- Pulls a band saw's idler wheel to tension its blade. Heights are from the slideway's floor; lengths are from the wheel's axis, positive away from the pulling rod.
- Slideway, in cast iron: 94.1 mm wide and 170 mm long. Two keepers cover its sides at 12 mm height, 73 mm apart. Travel is 12 mm.
- Rod: M16, entering 21 mm, axis 15 mm high; it pulls 6 kN.
- Axle block, below the floor: its cross ridge, 12.6 mm wide and 3.2 mm high, lies under the wheel's axis and takes the pull on two lengths of 16.4 mm, one on each side of the axle. Three M10 screws, at -27 mm on the middle line and at +29 mm, 15 mm to each side, tilt the block for tracking.
- The wheel's middle plane is 43 mm below the floor.
- Greased; 2,000 a year.

The wheel pulls 58 mm below the rod, so the slide wants to tip: 6 kN x 58 mm = 348 N m. Length is the cure. At 110 mm, with the pressure rising toward the ends, each end carries about 4.7 kN.

The section is an upside-down T. A foot 94 mm wide and 11.95 mm thick runs under the keepers with 0.05 mm of play, and a body 72 mm wide rises between them to 34 mm. That leaves iron round the M16 thread, which is 24 mm deep.

A groove of 12.7 x 3.2 mm takes the block's ridge. Over its two bearing lengths, 6 kN press with 57 N/mm². The three screws, in 11 mm holes, tilt the block and hold it against tipping; the pull itself goes through the ridge.

Grey iron slides well on an iron way. It is sand cast near to size, then milled all over.

The part in OpenSCAD (millimetres):

```openscad
// Tension slide. The wheel's axis stands at x = -578, y = 130, and the slideway's floor lies at z = 43; the rod pulls toward -x.

$fn = 96;

CLEAR_10 = 11;
WHEEL_R = 130;
WHEEL_CENTRES = 647;
DRIVE_U = 69;
IDLER_U = DRIVE_U - WHEEL_CENTRES;
SLIDE_U = [-644, -534];
SLIDE_HALF = 36;
SLIDE_FOOT = 47;
SLIDE_N = [43, 77];
SLIDE_CHAMFER = 5;
KEEPER_N = 55;
SLIDE_SCREW_US = [[-605, WHEEL_R], [-549, WHEEL_R - 15], [-549, WHEEL_R + 15]];
AXLE_BLOCK_N = 24;
TENSION_N = 58;

ROCKER_W = 12.7;
ROCKER_TOP = AXLE_BLOCK_N + 22.2;
SLIDE_PLAY = 0.05;
ROD_SOCKET = 24;

eps = 0.01;
step = KEEPER_N - SLIDE_PLAY;
top = SLIDE_N[1];

// Right half of the slide's section, from its middle.
module half_section() {
    polygon([
        [-eps, SLIDE_N[0]],
        [SLIDE_FOOT, SLIDE_N[0]],
        [SLIDE_FOOT, step],
        [SLIDE_HALF, step],
        [SLIDE_HALF, top - SLIDE_CHAMFER],
        [SLIDE_HALF - SLIDE_CHAMFER, top],
        [-eps, top]
    ]);
}

module body() {
    translate([SLIDE_U[0], WHEEL_R, 0])
        rotate([90, 0, 90])
            linear_extrude(SLIDE_U[1] - SLIDE_U[0])
                union() {
                    half_section();
                    mirror([1, 0]) half_section();
                }
}

module rocker_slot() {
    translate([IDLER_U - ROCKER_W / 2, 0, SLIDE_N[0] - eps])
        cube([ROCKER_W, 2 * WHEEL_R, ROCKER_TOP - SLIDE_N[0] + eps]);
}

module screw_holes() {
    for (p = SLIDE_SCREW_US)
        translate([p[0], p[1], SLIDE_N[0] - eps])
            cylinder(d = CLEAR_10, h = SLIDE_N[1] - SLIDE_N[0] + 2 * eps);
}

module rod_socket() {
    translate([SLIDE_U[0] - eps, WHEEL_R, TENSION_N])
        rotate([0, 90, 0])
            cylinder(d = 16, h = ROD_SOCKET + eps);
}

difference() {
    body();
    rocker_slot();
    screw_holes();
    rod_socket();
}
```
